- Carries a robot arm on a cart's worktop, with an insulating sheet underneath.
- Datum: the arm's vertical axis, x toward the cart's rear.
- Arm's foot: 192 mm across; four M10 × 30 screws on a 172 mm circle at 45°, passing through 12 mm of foot; two 8 mm dowels at (0, ±87), standing 10 mm into the plate.
- Worktop: four holes for M10 × 30 screws at (±96, ±145), open from below only. These screws reach 13 mm above the insulating sheet.
- A connector 26 mm across comes up along the axis.
- Load: 450 N m tilting moment in any direction, 38 kg.
- No screw that enters from above may reach the insulating sheet.
- Room: rear limit x = 169 mm. In front, the worktop's last row of 16 mm fixture holes has its centres at x = −188 mm, three of them at y = 0 and ±100 mm.
- The worktop and all that is clamped to it carry welding current; the plate must not touch them. The insulating sheet stands out 3 mm all round the plate.
- Spatter falls on it.
- 300 per year.

Two sets of screws meet in this plate, one from above and one from below, so it carries all eight threads. The arm's M10 × 30 screws enter by 18 mm; 20 mm of steel keeps them 2 mm off the insulating sheet. S235 is cut by laser, then drilled, tapped and reamed in a jig, which sets the dowels true to the screws.

In its worst direction the moment loads a lower screw by about 1.4 kN, and one of the arm's by 450 / 0.172 = 2.6 kN. Both are light for M10.

The plate is 315 × 340 mm, with its two front corners cut off at 45 mm. Eight windows, all outside the arm's foot, take out about 3.0 kg. A 40 mm hole passes the connector. Edges are chamfered and the plate is painted.

The last row of fixture holes sets the front edge, at x = −160 mm. At −180 mm it would lie on the rim of three holes, and the insulating sheet would cover 3 mm of them; a bolt head or clamp there would touch the plate and lead welding current into the arm. At −160 mm a head 40 mm across stays 8 mm off the plate. The sheet's designer is asked to put its front edge at −163 mm, which the same head clears by 5 mm.

The part in build123d (millimetres):

```python
"""Adapter plate."""

import functools
import math
from collections import namedtuple
from build123d import *

PITCH = {2: 0.4, 2.5: 0.45, 3: 0.5, 4: 0.7, 5: 0.8, 6: 1, 8: 1.25, 10: 1.5}


def spread(count, half_step=False):
    return [(k + 0.5 * half_step) * 360 / count for k in range(count)]


BASE_PCD = 172
DOWEL_D = 8
DOWEL_L = 20
DOWEL_Y = 87
ADAPTER, ADAPTER_T, ADAPTER_CORNER, ADAPTER_BOLTS, CABLE_HOLE = (-160, 155, 340), 20, 45, (192, 290), 40  # front (clear of bolt heads in the last fixture holes), rear, width
Bore = namedtuple("Bore", "at along d depth tap tap_depth sink flat ream", defaults=(0, 0, 0, False, False))


def polar(r, angle, z=0):
    return Vector(r * math.cos(math.radians(angle)), r * math.sin(math.radians(angle)), z)


def corners(width, length):
    return [(sx * width / 2, sy * length / 2) for sx in (-1, 1) for sy in (-1, 1)]


def chamfered(points):
    """An outline of (r, z), (r, z, chamfer) or (r, z, "arc", radius to there), with its chamfers cut."""
    out = []
    for before, here, after in zip([points[-1], *points], points, [*points[1:], points[0]]):
        if len(here) != 3:
            out.append(here)
            continue
        for other in (before, after):
            run = math.dist(here[:2], other[:2])
            out.append(tuple(here[i] + (other[i] - here[i]) * here[2] / run for i in (0, 1)))
    return out


def section(points, plane=Plane.XZ):
    """A sketch of a closed outline."""
    with BuildSketch(plane) as sketch:
        with BuildLine():
            outline = chamfered(points)
            for a, b in zip(outline, [*outline[1:], outline[0]]):
                RadiusArc(a[:2], b[:2], b[3]) if len(b) == 4 else Line(a[:2], b)
        make_face()
    return sketch.sketch


def turned(*outlines):
    with BuildPart() as piece:
        for outline in outlines:
            revolve(section(outline), Axis.Z)
    return piece.part


def tapped(at, along, m, depth, through=False):
    """A tapped hole; a blind one is drilled three pitches deeper."""
    return Bore(Vector(at), Vector(along), round(m - PITCH[m], 2), depth + 3 * PITCH[m], m, depth + 2.2 * PITCH[m] * through)


def drilled(at, along, d, depth, **more):
    return Bore(Vector(at), Vector(along), d, depth, **more)


@functools.cache
def bore_body(d, depth, tap, tap_depth, sink, flat):
    mouth = max(d, tap) / 2
    outline = [(0, -1), (sink / 2, -1), (sink / 2, 0), (mouth, sink / 2 - mouth)] if sink else [(0, -1), (mouth, -1)]
    outline += [(mouth, tap_depth), (d / 2, tap_depth)] if tap else []
    return turned(outline + [(d / 2, depth), (0, depth + (0 if flat else 0.3 * d))])


def drill(bores):
    """Cuts the holes in the part that is being built."""
    add([Plane(b.at, z_dir=b.along) * bore_body(*b[2:8]) for b in bores], mode=Mode.SUBTRACT)


BASE_ANGLES = spread(4, True)


def through(spots, m, t):
    return [tapped((x, y, t), (0, 0, -1), m, t + 0.5, True) for x, y in spots]


def adapter_rim(margin=0):
    front, rear, width = ADAPTER
    with BuildSketch() as rim:
        with Locations(((front + rear) / 2, 0)):
            Rectangle(rear - front, width)
        chamfer(rim.vertices().group_by(Axis.X)[0], ADAPTER_CORNER)
        fillet(rim.vertices(), 15)
        if margin:
            offset(amount=margin)
    return rim.sketch


def adapter_outline():
    with BuildSketch() as outline:
        add(adapter_rim())
        for x, y, length, breadth in ((-125, 0, 30, 70), (-115, 85, 56, 56), (118, 0, 36, 130), (-32, 128, 44, 40), (32, 128, 44, 40)):  # windows
            with Locations(*{(x, y), (x, -y)}):
                RectangleRounded(length, breadth, 10, mode=Mode.SUBTRACT)
        Circle(CABLE_HOLE / 2, mode=Mode.SUBTRACT)  # for the arm's plug
    return outline.sketch


def adapter_holes():
    """Its own bolts come up through the worktop, out of the spatter's way."""
    return (through(corners(*ADAPTER_BOLTS) + [tuple(polar(BASE_PCD / 2, a))[:2] for a in BASE_ANGLES], 10, ADAPTER_T)
            + [drilled((0, side * DOWEL_Y, ADAPTER_T), (0, 0, -1), DOWEL_D - 0.01, DOWEL_L / 2 + 3, ream=True) for side in (-1, 1)])


sketch = adapter_outline()
t = ADAPTER_T
bores = adapter_holes()

with BuildPart() as piece:
    extrude(sketch, t)
    if bores:
        drill(bores)

result = piece.part
```
